A toothed belt in a pool robot has fixed pulleys and no adjuster, and this part has to tension it by turning on the belt's back. The belt is T5, 410 mm long, 8 mm wide and 1 mm thick over its teeth. From this part's axis, the 20-tooth drive pulley is 68 mm to one side and 1 mm lower, and the 24-tooth roller pulley 77 mm to the other side and 33 mm lower. The upper run is pressed down between them. The robot's rubber track runs above, with its inside about 17 mm from this part's axis.

It turns on a fixed post of 11.6 mm diameter, between two faces 31.5 mm apart. The belt's middle lies 10.25 mm from the inner face at the front of the robot and 21.75 mm at the rear, and one design should serve both. Play in bearings and pulleys uses up about 1 mm of belt, and some 30 N of tension should remain. A jam presses on it with about 100 N. It must allow fitting by hand. Pool water; 40,000 a year.

The diameter sets the tension. At 31.5 mm the belt's run comes to 411.6 mm, 1.6 mm over its length. Play takes about 1.0 mm of that, and the other 0.6 mm should leave the 30 N; this is an estimate to be tested. The track clears the thick half by only about 1 mm, less the play on the post, so there is little room for a larger diameter.

A plain roller of that size would be hard to get the tight belt onto. So only half the length is thick. The other half is a 15.6 mm tube where the belt lies slack, and a 5 mm ramp leads up from it. The thick end has a chamfer, for a belt that comes from that side. Turned end for end, the same piece puts its thick half over either belt position.

Acetal turns on the wet post without grease. The bore is 12.5 mm, with a lead-in at both ends, and the length of 30.9 mm leaves 0.6 mm of end play. A deep ring-shaped recess in the thick half keeps its walls near 2 mm, so that they cool evenly in the mould.

The part in CadQuery (millimetres):

```python
"""Stepped sleeve, about Z, with Z = 0 in the middle of its length. The thick half, at +Z, points to the inner face at the front of the robot and away from it at the rear."""

import cadquery as cq

GUIDE_D, GUIDE_BORE, SLEEVE_X, LEAD_IN = 15.6, 12.5, (151.3, 182.2), 0.6
SLEEVE_D, SLEEVE_RAMP = 31.5, 5  # it takes up the play of axle, pulleys and sleeve, and tensions the belt to about 30 N


def roller_bore(start, end):
    """The bore of a guide roller or sleeve, from end back to start, with a lead-in at both."""
    bore = GUIDE_BORE / 2
    return [(bore + LEAD_IN, end), (bore + 0.15, end - 1), (bore, 0), (bore + 0.15, start + 1), (bore + LEAD_IN, start)]


def make_stepped_sleeve():
    """The belt rides up a ramp from the thin part, or over the chamfer at the other end, onto the thick part, which tensions it."""
    half, tube, rim = (SLEEVE_X[1] - SLEEVE_X[0]) / 2, GUIDE_D / 2, SLEEVE_D / 2
    return (
        cq.Workplane("XZ")
        .polyline([(tube, -half), (tube + 0.15, -SLEEVE_RAMP), (rim + 0.05, 0), (rim - 0.07, half - 3), (rim - 1.2, half), (rim - 2.2, half), (rim - 2.4, 1.2),
                   (tube + 1.4, -1.2), (tube + 0.4, -1.2), (tube + 0.2, half), *roller_bore(-half, half)])
        .close()
        .revolve(360, (0, 0, 0), (0, 1, 0))
    )


result = make_stepped_sleeve()
```
